Householders pull a radio data dongle off the underside of an outdoor inverter by hand, and the part wanted is its housing below the connector, exposed to rain and -20 to 50 °C. Measured down from the connector's polycarbonate lid (48 x 33 mm, 10 mm corners), a lip of 42.1 x 27.7 mm reaches 3 mm into the housing and must join it watertight; a board 34 mm wide and 1.2 mm thick, its middle plane 2.85 mm off the axis toward the connector's catch, ends at 107 mm with its aerial there and goes in blind; and a 2.9 mm light pipe comes out at 15 mm on the side away from the catch. A solar socket stands 26.6 mm from the axis on one side, nothing may hang lower than 177 mm, and the yearly need is 100,000.

The housing must let radio waves out and keep rain out. Polycarbonate does the first, and because the lid is polycarbonate too, the two can be welded all round, without screws or a seal. The lid's lip has 0.15 mm of play a side at the rim to centre the joint. A flat rim would have nothing to melt first, and an ultrasonic weld on it would not seal reliably. A ridge therefore runs all round the middle of the rim, 0.5 mm high, 0.6 mm wide at its foot and 0.1 mm at its tip, and melts into the joint.

The shell is 112 mm long with 2 mm walls. It narrows from 46.4 x 32 mm at the rim to about 41 x 26 mm at the end, which is 1.3 to 1.5° a side, so the long moulding core draws out.

Nobody can guide the board's far end while the shell closes over it. Two ribs, 20 mm apart, therefore end in forks that open 3.5 mm wide and narrow to 1.3 mm over 3 mm. They centre the board with 0.05 mm a side and back it up when the dongle is pushed on.

A 3 mm hole takes the light pipe, which is glued in all round, because the 0.05 mm a side between them would let rain in. A shallow arrow marks the catch's side. The end is crowned to an 80 mm radius, with 3 mm round its edge.

The part in FreeCAD (millimetres):

```python
"""Dongle shell. z runs downward from the connector's mouth; the lid's lower face is at z = 15, and the catch on the +y side."""

import FreeCAD as App
import Part
from FreeCAD import Vector
from math import cos, radians, sin, tan

DRAFT = 0.5
ROOT_R = 0.6  # inside corners of mouldings
DONGLE_L = 127
USB = (12, 4.5)
COLLAR_L = 12.7
LID = (48, 33, 10)
LID_T = 2.3
SHELL_TOP, SHELL_END, SHELL_WALL, SHELL_CROWN_R, SHELL_EDGE_R = (46.4, 32, 10), (41.4, 26, 9), 2, 80, 3
RIDGE_W, RIDGE_TIP_W, RIDGE_H = 0.6, 0.1, 0.5  # on the rim: it melts in the ultrasonic weld to the lid
DONGLE_BOARD, DONGLE_BOARD_Z, FORK, FORK_PITCH, FORK_L, FORK_LEAD = (34, 103, 1.2), 19, (1.5, 9), 20, 3, 20


def lean(height, angle=DRAFT):
    """How far a drafted wall leans over its height."""
    return height * tan(radians(angle))


def grown(rounded, by):
    """Width, height and corner radius of a rounded rectangle, larger all round."""
    return rounded[0] + 2 * by, rounded[1] + 2 * by, max(rounded[2] + by, 0.5)


def rounded_rectangle(width, height, radius, z):
    """The outline of a level rounded rectangle, centred on the z axis."""
    x, y = width / 2, height / 2
    a, b = x - radius, y - radius
    up = Vector(0, 0, 1)
    return Part.Wire([
        Part.makeLine(Vector(-a, -y, z), Vector(a, -y, z)),
        Part.makeCircle(radius, Vector(a, -b, z), up, 270, 360),
        Part.makeLine(Vector(x, -b, z), Vector(x, b, z)),
        Part.makeCircle(radius, Vector(a, b, z), up, 0, 90),
        Part.makeLine(Vector(a, y, z), Vector(-a, y, z)),
        Part.makeCircle(radius, Vector(-a, b, z), up, 90, 180),
        Part.makeLine(Vector(-x, b, z), Vector(-x, -b, z)),
        Part.makeCircle(radius, Vector(-a, -b, z), up, 180, 270),
    ])


def tapered_block(width, depth, centre, height, angle):
    """A block that narrows from its level base; a negative height goes toward -z."""
    outlines = []
    for rise, inset in ((0, 0), (height, lean(abs(height), angle))):
        x, y = width / 2 - inset, depth / 2 - inset
        corners = [(-x, -y), (x, -y), (x, y), (-x, y), (-x, -y)]
        outlines.append(Part.makePolygon([centre + Vector(px, py, rise) for px, py in corners]))
    return Part.makeLoft(outlines, True, True)


def shell_form(under):
    """The solid bounded by the dongle shell's outside (under = 0) or inside (under = SHELL_WALL)."""
    sections = [
        rounded_rectangle(*grown(section, -under), z)
        for z, section in ((COLLAR_L + LID_T, SHELL_TOP), (DONGLE_L + 1, SHELL_END))
    ]
    form = Part.makeLoft(sections, True, True)
    crown = Part.makeCylinder(SHELL_CROWN_R - under, 2 * LID[1])
    crown.Placement = App.Placement(
        Vector(0, LID[1], DONGLE_L - SHELL_CROWN_R), App.Rotation(Vector(1, 0, 0), 90)
    )
    form = form.common(crown)
    top = max(form.Faces, key=lambda f: f.CenterOfMass.z)
    return form.makeFillet(SHELL_EDGE_R - under, top.Edges)


DONGLE_LAMP_Z, DONGLE_LAMP_D = 30, 3
DONGLE_LAMP_Y = -(SHELL_TOP[1] + (SHELL_END[1] - SHELL_TOP[1]) * (DONGLE_LAMP_Z - COLLAR_L - LID_T) / (DONGLE_L + 1 - COLLAR_L - LID_T)) / 2

board_end = DONGLE_BOARD_Z + DONGLE_BOARD[1]
board_y = USB[1] / 2 + DONGLE_BOARD[2] / 2

shell = shell_form(0).cut(shell_form(SHELL_WALL))

# Chamfer the inner edge of the open end, starting at the +x +y corner
rim = min(shell.Faces, key=lambda f: f.CenterOfMass.z)
mouth = min(rim.Wires, key=lambda w: w.BoundBox.XLength)
mouth_edges = sorted(mouth.Edges, key=lambda e: e.CenterOfMass.x + e.CenterOfMass.y, reverse=True)
shell = shell.makeChamfer(ROOT_R / 2, mouth_edges)

# Two forked ribs take the end of the board
rib_z = DONGLE_L - SHELL_WALL
for x in (-FORK_PITCH / 2, FORK_PITCH / 2):
    rib = tapered_block(*FORK, Vector(x, board_y, rib_z), board_end - FORK_L - rib_z, DRAFT)
    shell = shell.fuse(rib)
shell = shell.removeSplitter()
slot = tapered_block(
    DONGLE_BOARD[0],
    DONGLE_BOARD[2] + 0.1 + 2 * lean(FORK_L, FORK_LEAD),
    Vector(0, board_y, board_end - FORK_L),
    FORK_L,
    FORK_LEAD,
)
shell = shell.cut(slot)

# Arrow on the catch's side, pointing away from it
arrow_centre = Vector(0, SHELL_TOP[1] / 2, COLLAR_L + LID_T + 2)
arrow_points = [
    arrow_centre + Vector(2.2 * cos(radians(a)), 0, 2.2 * sin(radians(a))) for a in (90, 210, 330)
]
arrow = Part.Face(Part.makePolygon(arrow_points + arrow_points[:1])).extrude(Vector(0, -0.3, 0))
shell = shell.cut(arrow)

lamp_hole = Part.makeCylinder(
    DONGLE_LAMP_D / 2, 4 * SHELL_WALL, Vector(0, DONGLE_LAMP_Y - 2 * SHELL_WALL, DONGLE_LAMP_Z), Vector(0, 1, 0)
)
shell = shell.cut(lamp_hole)

# Weld ridge all round, on the middle of the rim
rim_z = COLLAR_L + LID_T
ridge_sides = []
for side in (1, -1):
    outlines = [
        rounded_rectangle(*grown(SHELL_TOP, (side * width - SHELL_WALL) / 2), z)
        for width, z in ((RIDGE_W, rim_z), (RIDGE_TIP_W, rim_z - RIDGE_H))
    ]
    ridge_sides.append(Part.makeLoft(outlines, True, True))
shell = shell.fuse(ridge_sides[0].cut(ridge_sides[1]))

result = shell
Part.show(result)
```
